Inside a 400 mm welding chuck, a hand-turned disc has to move three equal jaws together, at least 30 mm a turn, and hold them when let go. From the chuck's axis and the back ring it rests on, the free space is 20 mm high, between a hub 244 mm in diameter and a skirt 388 mm inside. The jaws stand 120° apart and are identical. Their teeth hang down to 15.5 mm above the ring, 6 mm wide at 12 mm pitch, with flanks curved to radii of 122 and 193 mm and slanted by 2.2°, so that they run outward clockwise, seen from above. Two opposite steel levers, 25 x 8 mm, leave below the skirt's edge at height 16; each has two M6 screws, 24 mm apart. Hands put in about 110 N m. Grit and spatter get in. Yearly quantity: 400.

The jaws' teeth set the pitch at 12 mm. One spiral would move them only 12 mm a turn, so there are three, with a 36 mm lead. Three starts also repeat every 120°, which is why identical jaws fit all three ways. At the innermost turn the lead angle is 36 / (2π × 127.6), or 2.6°, low enough to lock by friction.

The disc is cut from heat-treated 42CrMo4 plate, for wear against the jaws, ground flat and then milled. It is 19.5 mm thick: a 15 mm base and ridges 4.5 mm high. The 0.5 mm left in height lets finer grit pass. Coarser grit or spatter in a groove can still jam a tooth, so the grooves need cleaning out. Ridges 5.6 mm wide leave 6.4 mm grooves for the 6 mm teeth.

Pockets 8.6 mm deep in the underside take the levers' side load, so the screws only hold them in. The M6 threads come up in the grooves and don't cut the ridges.

CAD program (CadQuery, mm):

```python
"""Scroll."""

from math import cos, radians, sin
import cadquery as cq


def polar(radius, angle):
    return radius * cos(radians(angle)), radius * sin(radians(angle))


HUB_R = 122
SCROLL_R, SCROLL_T, SCROLL_PLAY = 193, 19.5, 0.1
SCROLL_PITCH, SCROLL_STARTS, RIDGE_W, RIDGE_H = 12, 3, 5.6, 4.5
SCROLL_LEAD = SCROLL_PITCH * SCROLL_STARTS
RIDGE_FROM, RIDGE_ARCS, ARC_ANGLE = 127.5, 20, 30
LEVER_L = 148
LEVER_W = 25
LEVER_SINK = 8.6
LEVER_ANGLES = (46, 226)
LEVER_HOLES, LEVER_SCREW_R, LEVER_POCKET_R = (12, 12 + 2 * SCROLL_PITCH), 150, 5.5


def spiral(first, last, offset=0.0):
    """Arcs (centre, radius, start angle) of one start's centre line, which grows clockwise; offset moves it outward."""
    rise = SCROLL_LEAD * ARC_ANGLE / 360
    centre_r = rise / 2 / sin(radians(ARC_ANGLE / 2))
    return [(polar(centre_r, -k * ARC_ANGLE - 90 - ARC_ANGLE / 2), RIDGE_FROM + SCROLL_PLAY + (k + 0.5) * rise + offset, -k * ARC_ANGLE) for k in range(first, last)]


def on_arc(arc, along=0):
    (x, y), radius, start = arc
    dx, dy = polar(radius, start - along)
    return x + dx, y + dy


def lever_start(angle):
    """Where a lever begins, so that its screws come up in the scroll's groove."""
    groove = RIDGE_FROM + SCROLL_PITCH / 2 - SCROLL_LEAD * angle / 360
    return LEVER_SCREW_R + (groove - LEVER_SCREW_R) % SCROLL_PITCH - LEVER_HOLES[0]


LEVER_SCREWS = [polar(lever_start(angle) + x, angle) for angle in LEVER_ANGLES for x in LEVER_HOLES]

part = cq.Workplane("XY").circle(SCROLL_R).circle(HUB_R + SCROLL_PLAY).extrude(SCROLL_T - RIDGE_H)

inner, outer = spiral(0, RIDGE_ARCS, -RIDGE_W / 2), spiral(0, RIDGE_ARCS, RIDGE_W / 2)
ridge = (
    cq.Workplane("XY")
    .workplane(offset=SCROLL_T - RIDGE_H)
    .moveTo(*on_arc(inner[0]))
    .sagittaArc(on_arc(outer[0]), RIDGE_W / 2)
)
for arc in outer:
    ridge = ridge.threePointArc(on_arc(arc, ARC_ANGLE / 2), on_arc(arc, ARC_ANGLE))
ridge = ridge.sagittaArc(on_arc(inner[-1], ARC_ANGLE), RIDGE_W / 2)
for arc in reversed(inner):
    ridge = ridge.threePointArc(on_arc(arc, ARC_ANGLE / 2), on_arc(arc))
ridge = ridge.close().extrude(RIDGE_H)

for i in range(SCROLL_STARTS):
    part = part.union(ridge.rotate((0, 0, 0), (0, 0, 1), i * 360 / SCROLL_STARTS))

for angle in LEVER_ANGLES:
    pocket = (
        cq.Workplane("XY")
        .box(LEVER_L, LEVER_W + 2 * SCROLL_PLAY, LEVER_SINK, centered=(False, True, False))
        .edges("|Z")
        .fillet(LEVER_POCKET_R)
        .translate((lever_start(angle) - SCROLL_PLAY, 0, 0))
        .rotate((0, 0, 0), (0, 0, 1), angle)
    )
    part = part.cut(pocket)

part = part.cut(cq.Workplane("XY").pushPoints(LEVER_SCREWS).circle(6 / 2).extrude(SCROLL_T))

result = part
```
